Two motor housings in a drone's camera gimbal are closed by a thin plastic disc over their screws and leads; a ring must hold each disc in place and finish the housing's end. The housings are aluminium, 24 and 25 mm outside. Each has a 22 mm bore, 1.6 mm deep, which ends at a shoulder with a 19 mm opening. In the 25 mm housing a slot for the leads, 5 mm wide, cuts through the bore's wall and the shoulder. The disc, 20 mm across and 0.8 thick, rests on that shoulder. The ring goes on last, after the leads are threaded, with no room for screws. It sees rain, vibration and handling, but no load beyond the disc's quarter of a gram. Production takes 2,000 a year.

With no room for screws, the ring is pressed in. It is turned from 6061-T6 bar in one chucking and anodised; the same metal as the housing keeps the fit through heat and cold.

The seat is 22.05 mm across, a 0.05 mm press in the 22 mm bore. Even if the ring took all of it, the stress would be 0.05/22 × 69,000 = 157 MPa, below the alloy's yield of about 275. A 0.2 mm lead-in starts it straight. Where the leads' slot breaks the larger housing's bore, the ring still grips 64 of the 69 mm round.

A flange 23.2 mm across and 0.6 thick stops against the housing's end and stays within the smaller, 24 mm outline. The ring's inner end is then 0.1 mm short of the shoulder. A step 20.2 mm wide takes the disc, and the 18 mm bore overlaps its edge by 1 mm all round.

The step lies 0.95 mm from the shoulder, 0.15 mm more than the disc's thickness. With 0.05 mm either way on disc, step and bore depth, a step at just 0.8 mm would let the disc hold the flange up to 0.15 mm off the housing. With the deeper step the flange always seats first. That leaves the disc up to 0.3 mm of play, in which it would rattle; a few dots of silicone in the step keep it still.

The model, in FreeCAD:

```python
"""Cap ring."""

import FreeCAD as App
import Part
from FreeCAD import Vector

RING_D, RING_BORE, RING_SEAT, RING_DEPTH, RING_PROUD, RING_PRESS, RING_LEAD = 23.2, 18, 22, 1.6, 0.6, 0.05, 0.2
CAP_D, CAP_T, CAP_PLAY = 20, 0.8, 0.15  # the play lets the flange seat before the disc is touched

seat, lead = (RING_SEAT + RING_PRESS) / 2, RING_LEAD
points = [(RING_BORE / 2, RING_DEPTH - CAP_T - CAP_PLAY), (RING_BORE / 2, -RING_PROUD), (RING_D / 2, -RING_PROUD),
          (RING_D / 2, 0), (seat, 0), (seat, RING_DEPTH - 2 * lead), (seat - lead, RING_DEPTH - lead / 2),
          (CAP_D / 2 + 0.1, RING_DEPTH - lead / 2), (CAP_D / 2 + 0.1, RING_DEPTH - CAP_T - CAP_PLAY)]
profile = Part.makePolygon([Vector(x, 0, z) for x, z in points + points[:1]])
ring = Part.Face(profile).revolve(Vector(0, 0, 0), Vector(0, 0, 1), 360)

result = ring
Part.show(result)
```
